When someone tugs a cable of this motor with 30 N, the connections inside must feel nothing; this part is the lower half of the clamp, and a hood screwed down from above brings the upper half. On a metal flat (Z = 0), two soft jackets of 7 and 6 mm run side by side, centred 4.4 mm high at x -4.7 and +4.7; the hood presses on them with two 1.2 mm ribs that start 3.7 and 7.3 mm behind its front edge and end 4.5 mm above the flat. The flat has two holes, 2.1 mm wide and deep, at x ±9.5, 7.3 mm behind that edge; a rubber seal ends at 3.6 mm, the hood's front screw bosses leave 22.2 mm of width between them, and 10,000 are used a year.

The part is small, with ribs and pegs, and must stay stiff while it squeezes rubber. I mould it in PA6-GF30, parted at its foot.

The plate is 21.6 mm wide and 4.8 mm long. It is 0.9 mm thick, exactly the space under the 7 mm jacket, which therefore lies on it.

Two ribs stand directly below the hood's ribs, so the jackets are pinched and not bent. Their notches have radii 0.4 mm smaller than the jackets, and bite in by that much. The ribs end at 4.3 mm, 0.1 mm below the cables' centre line, so the two halves approach without meeting. Whether 0.4 mm holds 30 N is to be tested.

Two pegs of 2.0 mm, 1.8 mm long, carry the pull into the metal. A tugged cable lies 4.7 mm off the middle, so the nearer peg takes 30 × (9.5 + 4.7) / 19 = 22.4 N, and its shear is 22.4 / 3.14 = 7 MPa. Their ends are chamfered to find the holes, and the hood keeps them down, so no screw is needed.

The part in build123d (millimetres):

```python
"""Cable saddle. Z = 0 lies on the rear bell, Y = 0 is the hood's front."""

from build123d import *

EDGE = 0.3
GAP = 0.1  # least room between neighbours
HOOD_L = 28.5
HOOD_DRAFT = 1.0
ENCODER_CABLE_D, MOTOR_CABLE_D, CABLE_X, CABLE_H = 7.0, 6.0, 4.7, 4.4
GROMMET_L = 3.6
RIB_T, RIB_PITCH, RIB_BITE = 1.2, 3.6, 0.4  # two ribs in the hood and two on the saddle clamp both jackets
SADDLE_W, SADDLE_T, SADDLE_FROM = 21.6, CABLE_H - ENCODER_CABLE_D / 2, GROMMET_L + GAP
SADDLE_PEG_D = 2.0
SADDLE_PEG_H = 1.8
SADDLE_PEG_X = 9.5
DOWN = (Align.CENTER, Align.CENTER, Align.MAX)
CABLE_SPOTS = [(-CABLE_X, ENCODER_CABLE_D), (CABLE_X, MOTOR_CABLE_D)]
SADDLE_PEG_SPOTS = [(side * SADDLE_PEG_X, SADDLE_FROM + RIB_PITCH) for side in (-1, 1)]


def clamp_ribs(width, root, tip):
    """Half of the cable clamp: two ribs between those heights, notched smaller than the jackets."""
    with BuildPart() as part:
        with BuildSketch(Plane.XY.offset(root)):
            with Locations(*[(0, SADDLE_FROM + k * RIB_PITCH) for k in range(2)]):
                Rectangle(width, RIB_T, align=(Align.CENTER, Align.MIN))
        extrude(amount=tip - root, taper=HOOD_DRAFT)
        with BuildSketch(Plane.XZ):
            for x, d in CABLE_SPOTS:
                with Locations((x, CABLE_H)):
                    Circle(d / 2 - RIB_BITE)
        extrude(amount=-HOOD_L, mode=Mode.SUBTRACT)
    return part.part


with BuildPart() as part:
    with Locations((0, SADDLE_FROM)):
        Box(SADDLE_W, RIB_PITCH + RIB_T, SADDLE_T, align=(Align.CENTER, Align.MIN, Align.MIN))
    add(clamp_ribs(SADDLE_W, SADDLE_T, CABLE_H - GAP))
    with Locations(*SADDLE_PEG_SPOTS):
        Cylinder(SADDLE_PEG_D / 2, SADDLE_PEG_H, align=DOWN)
    chamfer(part.edges().group_by(Axis.Z)[0], EDGE)

result = part.part
```
